Design the lowest shelf of a wall-recessed ironing cabinet. A steel rest for a hot iron is bolted to it, and a sheet-metal cord cover stands on its left end.

Depths are from the wall's face, widths from the cabinet's middle.

- The side walls' inner faces are at 162.5 either way. Each has a housing 6 deep and 18.2 high, open at the front.
- The cabinet's back is 92 behind the wall's face. A 19 mm deep brace runs under the shelf along it.
- The frame's stiles begin 6 in front of the wall's face. Their inner faces are also at 162.5.
- When folded up, the ironing board's face stands 33 in front of the wall's face.
- The rest's front edge is 32 in front of the wall's face. Its M5 bolt passes down through the shelf, 22 left of the middle and 44 behind the wall's face.
- The load is one iron, up to 2 kg.
- 3,000 a year.

The rest needs support almost up to the folded board, so the shelf runs from the back to 32.5 mm in front of the wall's face and stops 0.5 mm short of the board.

It is 18 mm plywood, which fills the housings with 0.2 mm for glue, and is 337 mm wide where it sits in them. At that width it would run into the stiles. From 16 mm behind the wall's face each side therefore slants inward, to 154 mm from the middle at the front edge. Where the stiles begin, the shelf's edge is at 161.9, just inside their faces.

One 5.5 mm hole passes the rest's M5 bolt. The outline and the hole are square to the face, so the router cuts the whole shelf in one setting. Glue in the housings and on the brace holds it.

The model, in CadQuery:

```python
"""Long shelf."""

import cadquery as cq

WIDTH = 381
FRAME_W = 28
BOX_D, PLY, BACK_T = 98, 18, 6  # fits a wall opening of 1521 x 365 x 98
HOUSING = 6
INSIDE = WIDTH / 2 - FRAME_W
BACK_Y = BOX_D - BACK_T
SPAN = INSIDE + HOUSING
STOWED_Y, EDGING = -33, 0.5  # the stowed board's face, 125 from the cabinet's back, and the gap between it and this shelf
SHELF_Y, SHELF_END, SHELF_SLANT = STOWED_Y + EDGING, 154, 16  # the front corners are cut back past the stiles
REST_X = -10
REST_Y = 26
REST_BOLT = (-12, 18)
REST_HOLE = 5.5
SHELF_RIGHT = [(SHELF_END, SHELF_Y), (SPAN, SHELF_SLANT), (SPAN, BACK_Y)]
LONG_SHELF = [*SHELF_RIGHT, *[(-x, y) for x, y in reversed(SHELF_RIGHT)]]

result = (
    cq.Workplane("XY")
    .polyline(LONG_SHELF)
    .close()
    .moveTo(REST_X + REST_BOLT[0], REST_Y + REST_BOLT[1])
    .circle(REST_HOLE / 2)
    .extrude(-PLY)
)
```
